One axle carries everything on the crosshead of the free-lift ram. The crosshead is 90.8 mm wide with a 30 mm bore; its middle is the datum.

A chain sheave runs on each side, centred at 70 mm, on a bearing with a 30 mm bore. With its spacers each sheave takes up 49 mm of axle. Beyond the left sheave comes a plastic pulley for hoses, 38 mm wide with a 30.2 mm bore. Standard retaining rings for a 30 mm shaft, 1.5 mm thick, keep the parts on.

At the relief pressure each sheave loads the axle with 27.9 kN downward. The hoses add next to nothing. The axle stands still, and it has to go in from one side through the crosshead. It works in oily warehouse air. 200 a year.

Each sheave overhangs the crosshead: its middle is 24.6 mm from the crosshead's side. So 27.9 kN gives 686 N·m there, and on a 30 mm axle that is 260 MPa. Mild steel would yield. I use 42CrMo4 bar.

The diameter is 29.96 mm over the whole length, so the axle slides through crosshead, bearings and spacers from either end, and no shoulder is needed. It is a simple turned part.

The ends differ because only the left carries the pulley. The ring grooves start 94.9 mm from the middle on the right and 133.3 mm on the left, which, with the 0.1 mm that each ring can move in its groove, leaves 1.6 mm of side play in all, 0.6 mm on the right and 1.0 mm on the left. They are 1.6 mm wide and 28.6 mm in diameter. Both lie outside the loaded parts, where the axle hardly bends. Past each groove 1.9 mm of full section and a 0.5 mm chamfer hold the ring and ease assembly. The overall length is 236 mm. Zinc plating keeps off rust.

The part in FreeCAD (millimetres):

```python
"""Sheave axle, drawn upright: the origin is the crosshead's middle, and z points to the right."""

import FreeCAD as App
import Part
from FreeCAD import Vector

SHEAVE_PIN = 30
SHEAVE_SPAN = 49
FREE_CHAIN_X = 70
REEVE_W = 38
RAM_PULLEY_X = -FREE_CHAIN_X - SHEAVE_SPAN / 2 - 0.4 - REEVE_W / 2


def turned(profile):
    """Revolves a half section (radius, height) about the z axis."""
    points = [Vector(r, 0, z) for r, z in profile]
    face = Part.Face(Part.makePolygon(points + points[:1]))
    return face.revolve(Vector(0, 0, 0), Vector(0, 0, 1), 360)


def grooved_end(z):
    """The end of a sheave pin, with the groove of its retaining ring from z on."""
    r = SHEAVE_PIN / 2 - 0.02
    return [(r, z), (14.3, z), (14.3, z + 1.6), (r, z + 1.6), (r, z + 3.5), (r - 0.5, z + 4), (0, z + 4)]


AXLE_ENDS = (FREE_CHAIN_X + SHEAVE_SPAN / 2 + 0.4, REEVE_W / 2 + 0.4 - RAM_PULLEY_X)

# The two r points between the grooves bound the plain length of the axle
result = turned([(u, -v) for u, v in reversed(grooved_end(AXLE_ENDS[1]))] + grooved_end(AXLE_ENDS[0]))
Part.show(result)
```
